Where each arm leaves a spraying drone's body, the gap between arm and canopy must be closed against spray and rinsing water. The arm there is an oval, 58 mm wide and 50 mm high, free for 14 mm outward from the face of its clamp. The canopy is 1.4 mm thick; its inner face crosses the arm's axis about 13 mm from that clamp and leans 3.5 degrees toward the clamp as it rises. Its notch is an arch of 33 mm radius, centred 3 mm below the arm's axis, whose sides widen to 34 mm either way at 28 mm below the axis. The canopy's corner is flat for only about 25 mm either side of the arm's axis, then rounds back: at its hem, 27 mm below the axis, the notch's edges lie 2.6 mm nearer the clamp than the flat does. Under the arm, the top of the body's bottom plate lies 28 mm below the axis and reaches 13 mm out from the clamp. The canopy comes off upward for service, and the seal has to stay on the arm. Sunlight, farm chemicals and 0 to 40 °C apply; 1,200 pieces a year.

EPDM stands sun, water and most spray mixes, and a moulded ring can grip the arm without any fastener. The bore is 57 x 49 mm, 1 mm under the arm each way, so it is stretched on and stays when the canopy lifts off.

A sleeve 13 mm long and 2.5 mm thick keeps the ring square. At its outer end a 3 mm flange follows the notch's arch, 0.5 mm larger over the top and sides, so that the canopy's edge sinks into it over the top, where water would run in. Lower down the canopy leans away from the clamp, but its corner rounds back beside the arm: at the hem the edge's inner face is 13 + 1.7 - 2.6 = 12.1 mm from the clamp, still 0.9 mm inside the flange's outer face, so the edge is sunk in the rubber down both sides too. The flange's flat foot stands on the bottom plate and closes the gap under the arm.

The mould parts at the flange's face, and a plug forms the oval bore. Nothing is undercut.

CAD program (build123d, mm):

```python
"""Arm gasket."""

import math
from build123d import *

ROOT_ROWS = [(178, 29, 25), (196, 27.5, 23.9), (215, 25.4, 22.6), (235, 23.3, 21.3), (255, 21.2, 20), (272, 19.4, 18.8), (288, 18, 18)]  # x, half width, half height
PLATE_GAP = 56
ARCH_R = 33
ARCH_Z = -3
ARCH_FOOT = 34


def belt(*wheels):
    """The face inside a taut band round circles (x, y, r), anticlockwise; r below 0 is a hollow, 0 a corner."""
    runs, edges = [], []
    for (x0, y0, r0), (x1, y1, r1) in zip(wheels, wheels[1:] + wheels[:1]):
        a = math.atan2(y1 - y0, x1 - x0) - math.acos((r0 - r1) / math.hypot(x1 - x0, y1 - y0))
        out = Vector(math.cos(a), math.sin(a))
        runs.append((Vector(x0, y0) + out * r0, Vector(x1, y1) + out * r1))
    for (p, q), (after, _) in zip(runs, runs[1:] + runs[:1]):
        edges.append(Edge.make_line(p, q))
        if (after - q).length > 1e-6:
            edges.append(Edge.make_tangent_arc(q, (q - p).normalized(), after))
    return Face(Wire(edges))


def arch(less=0.0, low=-PLATE_GAP / 2):
    """The notch in the canopy's corner, across the arm."""
    foot = ARCH_FOOT - less + (-PLATE_GAP / 2 - low) * (ARCH_FOOT - ARCH_R) / (PLATE_GAP / 2 + ARCH_Z)
    return belt((-foot, low, 0), (foot, low, 0), (0, ARCH_Z, ARCH_R - less))


ROOT_OVAL = ROOT_ROWS[0][1:]
GASKET_L, GASKET_T = 13, 3

with BuildPart() as part:
    with BuildSketch(Plane.YZ):
        Ellipse(ROOT_OVAL[0] + 2, ROOT_OVAL[1] + 2)
    extrude(amount=GASKET_L)
    with BuildSketch(Plane.YZ.offset(GASKET_L)):
        add(arch(-0.5))  # the canopy's edge sinks into it
    extrude(amount=-GASKET_T)
    with BuildSketch(Plane.YZ):
        Ellipse(ROOT_OVAL[0] - 0.5, ROOT_OVAL[1] - 0.5)  # stretched onto the root
    extrude(amount=GASKET_L, mode=Mode.SUBTRACT)

result = part.part
```
